A toy robot of up to 60 g rolls on two wheels, each pressed on a knurled steel axle 2 mm across and carrying a soft tyre 18 mm in outer diameter and 5.2 mm wide, whose free bore is 15 mm with a groove 0.35 mm deep and 1.4 mm wide round its middle. Measured outward from the tyre's middle, the axle ends at +1.3 mm and the fixed bearing shoe beside the wheel has its face at −3.6 mm; the opening in the chassis leaves room out to +3.3 mm. The wheel passes on up to 1.4 mN m and takes blows of 100 N when the robot falls, at a rate of 400,000 wheels a year.

ABS is stiff enough to grip a knurl and cheap to mould, and the wheel is shaped to open outward like a cup so that its mould needs no slides. The rim is 15.4 mm across, so the tyre is stretched by 0.4 mm. A ridge 0.35 mm high fits the tyre's groove and stops it from walking off sideways; the mould parts on its crest.

The hub is 4 mm across, with 1 mm of wall round a 1.98 mm bore, and grips the axle over nearly 4 mm. The bore is blind: a 1 mm floor covers the axle's end, so no steel shows or scratches. The hub's inner end stops 0.65 mm short of the shoe, which leaves room for end play and for the gate's scar.

A 1 mm web on the inner side and four spokes 1.1 mm thick carry blows from the rim to the hub without a thick section that would sink.

CAD program (FreeCAD, mm):

```python
"""Wheel. About the middle of the tyre, open to the outside (+z)."""

import math
import FreeCAD as App
import Part
from FreeCAD import Vector

WALL = 1.2
RIB = 1.1
THIN = 1.0
SEAT_DRAFT = 0.6
SHAFT_PRESS = 0.02  # on the diameter, under a knurl whose crests bite a further 0.06 and are drawn plain
RUN = 0.2  # between the axle's end and the bore's floor
LEAD_IN = 0.3
SCAR = 0.5  # room left for a gate's scar
SHOE_X = 14.4
TYRE_X = 18
TYRE_W = 5.2
RIM_R = 7.7
SPOKES = 4
RIDGE_H = 0.35
RIDGE_W = 1.4
AXLE_D, AXLE_FROM, AXLE_L, HUB_D = 2, 2.8, 16.5, 4
END_PLAY = 0.15


def slope(angle):
    return math.tan(math.radians(angle))


def turned(*points):
    """The solid of revolution about z of a profile of (r, z) points."""
    corners = [Vector(r, 0, z) for r, z in points]
    profile = Part.Face(Part.makePolygon(corners + corners[:1]))
    return profile.revolve(Vector(0, 0, 0), Vector(0, 0, 1), 360)


def block(x0, x1, y0, y1, z0, z1, draft=SEAT_DRAFT):
    """A box of these sides at z0, which lean in by the draft toward z1; a negative draft leans them out."""
    grow = abs(z1 - z0) * slope(-draft)
    (low, a), (high, b) = sorted([(z0, 0), (z1, grow)])
    # the wedge tapers along y, so it is made lying down and then stood up
    wedge = Part.makeWedge(x0 - a, low, -y1 - a, -y1 - b, x0 - b,
                           x1 + a, high, -y0 + a, -y0 + b, x1 + b)
    return wedge.rotated(Vector(0, 0, 0), Vector(1, 0, 0), 90)


def bored(d, z0, z1, blind=False):
    """A bore with a lead-in at each mouth, to be cut from a hub."""
    lead = min(LEAD_IN, d / 5)
    end = [(d / 2, z1)] if blind else [(d / 2, z1 - lead), (d / 2 + lead * 0.6, z1)]
    return turned((0, z0), (d / 2 + lead * 0.6, z0), (d / 2, z0 + lead), *end, (0, z1))


half, hub_end, lean = TYRE_W / 2, SHOE_X + END_PLAY + SCAR - TYRE_X, TYRE_W / 2 * slope(SEAT_DRAFT)
hub_top, cup_r = AXLE_FROM + AXLE_L - TYRE_X + THIN + RUN, RIM_R - WALL
wheel = turned((0, hub_end), (HUB_D / 2, hub_end), (HUB_D / 2 + lean, -half), (RIM_R - lean, -half), (RIM_R, -RIDGE_W / 2), (RIM_R + RIDGE_H, -RIDGE_W / 4),
               (RIM_R + RIDGE_H, RIDGE_W / 4), (RIM_R, RIDGE_W / 2), (RIM_R - lean, half), (cup_r + 2 * lean, half), (cup_r, THIN - half),
               (HUB_D / 2 + 2 * lean, THIN - half), (HUB_D / 2, hub_top), (0, hub_top))
for k in range(SPOKES // 2):
    spoke = block(-cup_r - lean * 4, cup_r + lean * 4, -RIB / 2, RIB / 2, hub_top - LEAD_IN, THIN / 2 - half, -SEAT_DRAFT)
    wheel = wheel.fuse(spoke.rotated(Vector(0, 0, 0), Vector(0, 0, 1), k * 360 / SPOKES))
wheel = wheel.removeSplitter()
wheel = wheel.cut(bored(AXLE_D - SHAFT_PRESS, hub_end, hub_top - THIN, blind=True))

result = wheel.removeSplitter()
Part.show(result)
```
